In the head of a drone's camera gimbal, a cross member joins two upright plate packs, each 3 mm thick, whose inner faces stand 50 mm apart, and carries one end of a horizontal 3 mm top plate. An M3 x 10 screw enters each end from outside, 5 mm below the top plate's underside, and two M3 x 10 screws come down through the top plate, 12 mm to either side of the middle. A hard landing passes 107 N through each member; the head uses two, so 600 are needed a year for dry outdoor service.

Three flat plates meet here at right angles, so a square bar does the job with no shaping beyond sawing and drilling. The end screws lie 5 mm under the top plate; a 10 mm square puts them in the middle of the section. I cut it 50 mm long from aluminium stock.

The end holes are tapped 8 mm deep for screws that reach 7 mm in. They are drilled only 10 mm, which stops 1.5 mm short of the two cross holes. A deeper drill would break into them.

The cross holes are threaded right through, so they can't trap chips and the screw length isn't critical. Beside them 3.5 mm of metal remains on each side, ample for 107 N.

The part in build123d (millimetres):

```python
"""Head bar."""

from build123d import *

M3 = 3
M3_CORE = 2.5
LEG_GAP = 50
BAR, BAR_SCREW_Y = 10, 12
HANGING = (Align.CENTER, Align.CENTER, Align.MAX)


def tapped(plane, thread, drilled):
    """Cuts a blind M3 hole from the plane, against its normal."""
    with Locations(plane):
        Cylinder(M3 / 2, thread, align=HANGING, mode=Mode.SUBTRACT)
        Cylinder(M3_CORE / 2, drilled, align=HANGING, mode=Mode.SUBTRACT)


with BuildPart() as bar:
    Box(BAR, LEG_GAP, BAR)
    for side in (-1, 1):
        tapped(Plane((0, side * LEG_GAP / 2, 0), z_dir=(0, side, 0)), 8, 10)
    with GridLocations(0, 2 * BAR_SCREW_Y, 1, 2):
        Hole(M3 / 2)

result = bar.part
```
